Inside a glowing bedside lamp, this part is both the backbone and the sealed chamber, about 45 cm³, of a downward-facing speaker 40 mm across and 18 mm deep with a 2.5 mm rim. From the table and centre line, y to the rear: the speaker's front and a 45 mm gasket lie at 17 mm, held by a ring with 2 mm screws at 26 mm radius (0, 110, 180 and 270 degrees) that reach 22 mm, and with seats for their bosses at 15.5 mm; the lamp's floor is clamped at 12 mm by 2.6 mm screws on a 40 mm square that reach 19.3 mm. A frame sits on top at 64 mm in a 43.8 mm bore, with 2 mm screws on a 20 mm square reaching 6 mm down and a 3.4 mm locating hole at (0, -14), and brings a 30 N load; the speaker's plug needs an 8 mm hole in a 2 mm roof, which a grommet round its lead then seals, five 0.9 mm wires climb the back, and a light board with a 44.4 mm bore surrounds it at 53 mm.

An upturned cup gives a stiff column and a chamber with only one large joint. It is injection moulded in white PC, which reflects the lamp's light, and parted at the mouth, so the gasket's seat is one flat face.

The cup is 45 mm across at the mouth and 47 mm high, with a 2.3 mm wall and 1 degree of draft. Less the speaker, that leaves about 45 cm³. Six inner ribs stop the speaker's rim 2.5 mm up, flush with the mouth.

Four 7.6 mm bosses on webs reach down to 12 mm and take the long screws 7.3 mm deep. The frame's screws enter blind bosses under the roof, so they can't leak air. A 3 mm peg turns the frame the right way.

The wires rise in a channel 4.8 mm wide. Its lips leave a 2.4 mm slit, through which they go in one by one and then stay.

The model, in CadQuery:

```python
"""Core. An upturned cup that the speaker closes from below."""

import math
import cadquery as cq

SHELL = 2.3  # the chamber's side wall
WALL = 2  # other walls
RIB = 1.2
DRAFT = 1
LEAST_DRAFT = 0.5
BORE_DRAFT = 0.6
PLAY = 0.2  # a side, between mouldings
LEAD_IN = 0.4
BLEND = 0.6  # inside corners
HOOD_W = 100
BODY_Z = 10
BODY_FLOOR_Z = BODY_Z + WALL
FOOT_SCREWS = 40  # square pattern
MOUTH_Z, CORE_TOP_Z = 17, 64
SPEAKER_SEAT = 40.4
CORE_R = SPEAKER_SEAT / 2 + SHELL
SEAT_RIBS, SEAT_RIB_R, SEAT_RIB = 6, 18.6, 1
CORE_BOSS, CORE_BOSS_Z = 7.6, 24.5
CORE_SCREWS = 20  # square pattern
CORE_PEG, CORE_PEG_Y = 3, -14  # clocks the frame
CHANNEL_W, CHANNEL_Y, CHANNEL_TOP_Z = 4.8, 26.5, 48  # for the power lead
CHANNEL_SLIT, CHANNEL_LIP = 2.4, 2  # lips keep the lead in; its cores go in one by one
GROMMET_HOLE = 8
SPEAKER_RIM_H = 2.5
RING_TOP_Z = 16
RING_SCREW_R = 26
RING_SCREW_ANGLES = (0, 110, 180, 270)
RING_POCKET = 0.5
GUSSET = 4.5
SCREW_L = 8
PC_PILOT = 1.75
BOSS = 5
LONG_PILOT = 2.3


def slope(degrees):
    return math.tan(math.radians(degrees))


def corners(width, depth, y=0):
    return [(sx * width / 2, y + sy * depth / 2) for sy in (-1, 1) for sx in (-1, 1)]


def around(radius, angles):
    return [(radius * math.cos(math.radians(a)), radius * math.sin(math.radians(a))) for a in angles]


FOOT_SPOTS = corners(FOOT_SCREWS, FOOT_SCREWS)
CORE_SPOTS = corners(CORE_SCREWS, CORE_SCREWS)
RING_SPOTS = around(RING_SCREW_R, RING_SCREW_ANGLES)


def turned(spots, profile):
    """Bodies of revolution from (radius, z) corners, one at each spot."""
    body = cq.Workplane("XZ").polyline(profile).close().revolve().val()
    return cq.Workplane("XY").pushPoints(spots).eachpoint(lambda loc: body.moved(loc))


def pins(spots, d, root_z, tip_z, lead=0):
    """Drafted bosses, d across at the root. lead chamfers a boss's tip."""
    root, tip = d / 2, d / 2 - abs(tip_z - root_z) * slope(DRAFT)
    way = math.copysign(1, tip_z - root_z)
    flank = [(root, root_z), (tip, tip_z - way * lead)]
    if lead:
        flank.append((tip - lead, tip_z))
    return turned(spots, [(0, root_z), *flank, (0, tip_z)])


def pilots(spots, mouth_z, floor_z, d, draft=BORE_DRAFT):
    """Cored holes, d across at the mouth, which has a lead-in chamfer."""
    root, tip = d / 2, d / 2 - abs(floor_z - mouth_z) * slope(draft)
    way = math.copysign(1, floor_z - mouth_z)
    flank = [(root + LEAD_IN, mouth_z), (root, mouth_z + way * LEAD_IN), (tip, floor_z)]
    return turned(spots, [(0, mouth_z), *flank, (0, floor_z)])


def blade(profile, thickness, draft=LEAST_DRAFT):
    """A rib in the XZ plane from (x, z) corners, this thick at its lowest point and thinning upward."""
    low, high = min(z for _, z in profile), max(z for _, z in profile)
    half, thin = thickness / 2, thickness / 2 - (high - low) * slope(draft)
    section = (
        cq.Workplane("YZ")
        .polyline([(-half, low), (half, low), (thin, high), (-thin, high)])
        .close()
        .extrude(HOOD_W, both=True)
    )
    return cq.Workplane("XZ").polyline(profile).close().extrude(max(half, thin) + 1, both=True).intersect(section)


def spun(body, degrees):
    return body.rotate((0, 0, 0), (0, 0, 1), degrees)


inside, ceiling_z, seat_z = SPEAKER_SEAT / 2, CORE_TOP_Z - WALL, MOUTH_Z + SPEAKER_RIM_H
core = pins([(0, 0)], 2 * CORE_R, MOUTH_Z, CORE_TOP_Z, lead=1)

# Lugs and bosses for the long screws and for the speaker ring
for spots, d, foot_z, pilot in (
    (FOOT_SPOTS, CORE_BOSS, BODY_FLOOR_Z, LONG_PILOT),
    (RING_SPOTS, BOSS, RING_TOP_Z - RING_POCKET, PC_PILOT),
):
    reach = math.hypot(*spots[0])
    web = blade(
        [(inside, MOUTH_Z), (reach, MOUTH_Z), (reach, CORE_BOSS_Z - 0.5), (inside, CORE_BOSS_Z + reach - CORE_R)],
        RIB + PLAY,
    )
    lug = web.union(
        cq.Workplane("XY", origin=((inside + reach) / 2, 0, MOUTH_Z))
        .box(reach - inside, d - 1, WALL, centered=(True, True, False))
    )
    for x, y in spots:
        core = core.union(spun(lug, math.degrees(math.atan2(y, x))))
    core = (
        core.union(pins(spots, d, MOUTH_Z, CORE_BOSS_Z))
        .union(pins(spots, d, MOUTH_Z, foot_z, lead=LEAD_IN / 2))
        .cut(pilots(spots, foot_z, CORE_BOSS_Z - RIB, pilot))
    )

# The power lead's channel
thick, back, lip_z = RIB + 0.4, CHANNEL_Y + CHANNEL_LIP, CHANNEL_TOP_Z - GUSSET
lean, lip_w = (lip_z - MOUTH_Z) * slope(BORE_DRAFT), (CHANNEL_W - CHANNEL_SLIT) / 2 + thick
cheek = blade(
    [(inside, MOUTH_Z), (back, MOUTH_Z), (back - lean, lip_z), (CHANNEL_Y, lip_z), (inside, CHANNEL_TOP_Z)], thick
)
lip = blade([(CHANNEL_Y, MOUTH_Z), (back, MOUTH_Z), (back - lean, lip_z), (CHANNEL_Y + lean, lip_z)], lip_w)
for rib, pitch in ((cheek, CHANNEL_W + thick), (lip, CHANNEL_SLIT + lip_w)):
    for side in (-1, 1):
        core = core.union(spun(rib, 90).translate((side * pitch / 2, 0, 0)))

# The chamber, and the ribs on which the speaker's rim stops
chamber = pilots([(0, 0)], MOUTH_Z, ceiling_z, SPEAKER_SEAT, DRAFT).faces(">Z").edges().fillet(BLEND)
core = core.cut(chamber)
lean = (ceiling_z - seat_z) * slope(DRAFT)
rib = blade(
    [(SEAT_RIB_R, seat_z), (inside + 0.5, seat_z), (inside + 0.5 - lean, ceiling_z), (SEAT_RIB_R - lean, ceiling_z)],
    SEAT_RIB,
    -LEAST_DRAFT,
)
for i in range(SEAT_RIBS):
    core = core.union(spun(rib, i * 360 / SEAT_RIBS))

# Blind bosses for the frame, its peg, and the speaker lead's exit
boss_reach = (CORE_SCREWS + BOSS) / 2 + 0.5
boss_roots = cq.selectors.BoxSelector(
    (-boss_reach, -boss_reach, ceiling_z - 0.1), (boss_reach, boss_reach, ceiling_z + 0.1), boundingbox=True
)
core = (
    core.union(pins(CORE_SPOTS, BOSS, ceiling_z, CORE_TOP_Z - SCREW_L - 0.5))
    .edges(boss_roots)
    .fillet(BLEND)
    .cut(pilots(CORE_SPOTS, CORE_TOP_Z, CORE_TOP_Z - SCREW_L + 1, PC_PILOT))
    .union(pins([(0, CORE_PEG_Y)], CORE_PEG, CORE_TOP_Z, CORE_TOP_Z + WALL, lead=LEAD_IN))
    .cut(cq.Workplane("XY", origin=(0, 0, ceiling_z)).circle(GROMMET_HOLE / 2).extrude(WALL))
)

result = core
```
